Please design the piece that joins a size 115 gearbox to the pinion block of a rotary table. The block's underside is 134 x 128 mm, with a 90 mm bore on the drive axis and M6 threads at (±56, ±30) mm from it.

The gearbox comes from below. Its flange is 115 mm square, with a pilot of 109.8 mm, 5 mm high, a central boss of 72 mm, 12 mm high, and M8 screws that point up on a 130 mm circle at 45°. Its shaft end stands 50 mm above its flange face. The bore that takes the shaft ends 38 mm above the block's underside, and the shaft must not touch its end.

The joint carries 72 Nm of reaction torque at worst, plus the weight of gearbox and motor. Splashed with coolant. 300 a year.

The shaft decides the thickness. It rises 50 mm and has 38 mm of depth above the block's face, so anything up to 12 mm would let it bottom. I take 14 mm, which leaves a 2 mm gap.

That also gives the gearbox's M8 screws room for 13 mm of thread, enough in aluminium. The plate is milled from 6061-T6, 130 mm square with 13.5 mm corner cuts, and anodised clear.

On top a spigot of 89.97 mm, 3 mm high, centres it in the block. Below, a 110 mm recess, 7 mm deep, takes the gearbox pilot, and a 76 mm hole lets the boss through. The pilot keeps 0.2 mm of play in its recess, so the gearbox can line up on its mating shaft before its screws are tightened.

The four M6 screws into the block go in from below. The gearbox flange partly covers them, so their heads are sunk 6.5 mm and lie under the surface.

The plate has no groove for a seal, and bare metal faces would let the coolant creep in. Both faces therefore get liquid gasket at assembly, in a closed ring round the spigot above and round the recess below.

CAD program (CadQuery, mm):

```python
"""Adapter plate."""

import math
import cadquery as cq

EDGE = 0.5
FIT = 0.03  # play of a spigot in its pilot bore
METRIC = {4: (0.7, 3.3, 4.5, 8, 7, 3), 5: (0.8, 4.2, 5.5, 9.5, 8.5, 4), 6: (1, 5, 6.6, 11, 10, 5),
          8: (1.25, 6.8, 9, 14, 13, 6), 10: (1.5, 8.5, 11, 17.5, 16, 8)}
PLATE_T = 14


def circle_of(diameter, count, start=0):
    """Evenly spaced points on a circle."""
    return [(diameter / 2 * math.cos(a), diameter / 2 * math.sin(a)) for a in (math.radians(start + 360 * k / count) for k in range(count))]


BLOCK_ROOM_D = 90
PLATE_W, PLATE_CORNER = 130, 13.5  # width of the square, and its corner cuts
PLATE_BORE = 76
PLATE_SPIGOT_H = 3
PLATE_SUNK = 6.5
PLATE_SCREWS = [(56, 30), (-56, 30), (-56, -30), (56, -30)]
PILOT_D = 110
PILOT_DEPTH = 7
GEARBOX_SCREWS = circle_of(130, 4, 45)

crown = PLATE_T + PLATE_SPIGOT_H

spigot = (
    cq.Workplane("XY")
    .circle((BLOCK_ROOM_D - FIT) / 2)
    .extrude(crown)
    .faces(">Z")
    .edges()
    .chamfer(EDGE)
)

# Half the section of the stepped bore, from the bottom up
bore = (
    cq.Workplane("XZ")
    .polyline([
        (0, 0),
        (PILOT_D / 2 + EDGE, 0),
        (PILOT_D / 2, EDGE),
        (PILOT_D / 2, PILOT_DEPTH),
        (PLATE_BORE / 2, PILOT_DEPTH),
        (PLATE_BORE / 2, crown - EDGE),
        (PLATE_BORE / 2 + EDGE, crown),
        (0, crown),
    ])
    .close()
    .revolve(360, (0, 0, 0), (0, 1, 0))
)

plate = (
    cq.Workplane("XY")
    .rect(PLATE_W, PLATE_W)
    .extrude(PLATE_T)
    .edges("|Z")
    .chamfer(PLATE_CORNER)
    .faces("<Z or >Z")
    .edges()
    .chamfer(EDGE)
    .union(spigot)
    .cut(bore)
)

# Clearance holes for socket screws, sunk from the underside
plate = (
    plate.faces("<Z")
    .workplane(origin=(0, 0, 0))
    .pushPoints(PLATE_SCREWS)
    .cboreHole(METRIC[6][2], METRIC[6][3], PLATE_SUNK)
)
plate = (
    plate.faces("<Z")
    .workplane(origin=(0, 0, 0))
    .pushPoints(GEARBOX_SCREWS)
    .hole(8)
)

result = plate
```
